We need 6,000 seals a year for the joint between a motor's encoder base and its cover, tight against water jets at up to 100 °C, with some oil mist.

Both faces are flat octagons, 82 mm across flats with corners cut by 14.5 mm. From the centre:

- the cover's room is 73.8 mm in diameter, with screw bosses at (±16.5, ±28.5);
- a steel washer, 6 mm across and 0.8 mm thick, sits around each of those four M3 screws and sets the gap;
- 3 mm dowels pass at (24.5, 35) and (-24.5, -35);
- the cover is notched 8.6 mm wide, outward from (±33, ±29), for screw heads.

The seal has to lie in place by itself while the cover goes on.

With the gap fixed at 0.8 mm by the washers, thickness is the first choice: 1.0 mm sheet gives a 20 % squeeze however hard the screws are tightened. Nitrile stands the oil mist, though 100 °C is near its limit for long service. A flat shape needs only a steel-rule die.

The outline follows the notched octagon, 0.2 mm inside it. That does not keep all the rubber in: squeezed by 20 %, it grows a quarter wider. At the flats the cover presses 3.9 mm of it, so about 0.5 mm goes to each side and a lip of 0.3 mm stands out past the octagon, which does the seal no harm. The opening is 72.5 mm, which leaves a band about 4.5 mm wide at the flats and 3.2 mm at its narrowest, behind the screw-head notches.

Lobes reach inward around the four screws. Each has a 6 mm hole that holds its washer, with 2.2 mm of rubber on the inner side. Two 3.2 mm holes drop over the dowels and keep the gasket in place during assembly.

The part in build123d (millimetres):

```python
"""Cover gasket."""

from math import hypot
from build123d import *

GASKET_T = 1.0
LIMITER_D = 6  # the washers around the screws set the squeeze and earth the cover
DOWEL_D = 3
OCTAGON, OCTAGON_CUT, OCTAGON_R = 82, 14.5, 2
BASE_SCREW_X = 33
BASE_SCREW_Y = 29
NOTCH_W = 8.6
COVER_SCREW_X = 16.5
COVER_SCREW_Y = 28.5
COVER_DOWEL_AT = (24.5, 35)


def four(x, y):
    return [(x, y), (-x, y), (-x, -y), (x, -y)]


BASE_SCREWS = four(BASE_SCREW_X, BASE_SCREW_Y)
COVER_SCREWS = four(COVER_SCREW_X, COVER_SCREW_Y)
COVER_DOWELS = four(*COVER_DOWEL_AT)[::2]


def octagon(notched=False):
    """The encoder's outline; notches clear the heads of the base's screws."""
    with BuildSketch() as sketch:
        Rectangle(OCTAGON, OCTAGON)
        chamfer(sketch.vertices(), OCTAGON_CUT)
        fillet(sketch.vertices(), OCTAGON_R)
        for (x, y), (dx, dy) in zip(BASE_SCREWS, four(NOTCH_W, NOTCH_W)) if notched else ():
            SlotCenterPoint((x + dx, y + dy), (x, y), NOTCH_W, mode=Mode.SUBTRACT)
    return sketch.sketch


def cup_room(d, boss_d):
    """The room in the cover, less the four screw bosses that run along its wall."""
    with BuildSketch() as sketch:
        Circle(d / 2)
        for x, y in COVER_SCREWS:
            SlotCenterPoint((1.2 * x, 1.2 * y), (x, y), boss_d, mode=Mode.SUBTRACT)
        fillet([v for v in sketch.vertices() if abs(hypot(v.X, v.Y) - d / 2) < 0.01 and abs(v.Y) > 1], 1.8)
    return sketch.sketch


with BuildPart() as part:
    with BuildSketch():
        add(octagon(notched=True))
        offset(amount=-0.2)
        add(cup_room(72.5, LIMITER_D + 4.4), mode=Mode.SUBTRACT)
        with Locations(COVER_SCREWS):
            Circle(LIMITER_D / 2, mode=Mode.SUBTRACT)
        with Locations(COVER_DOWELS):
            Circle(DOWEL_D / 2 + 0.1, mode=Mode.SUBTRACT)
    extrude(amount=GASKET_T)

result = part.part
```
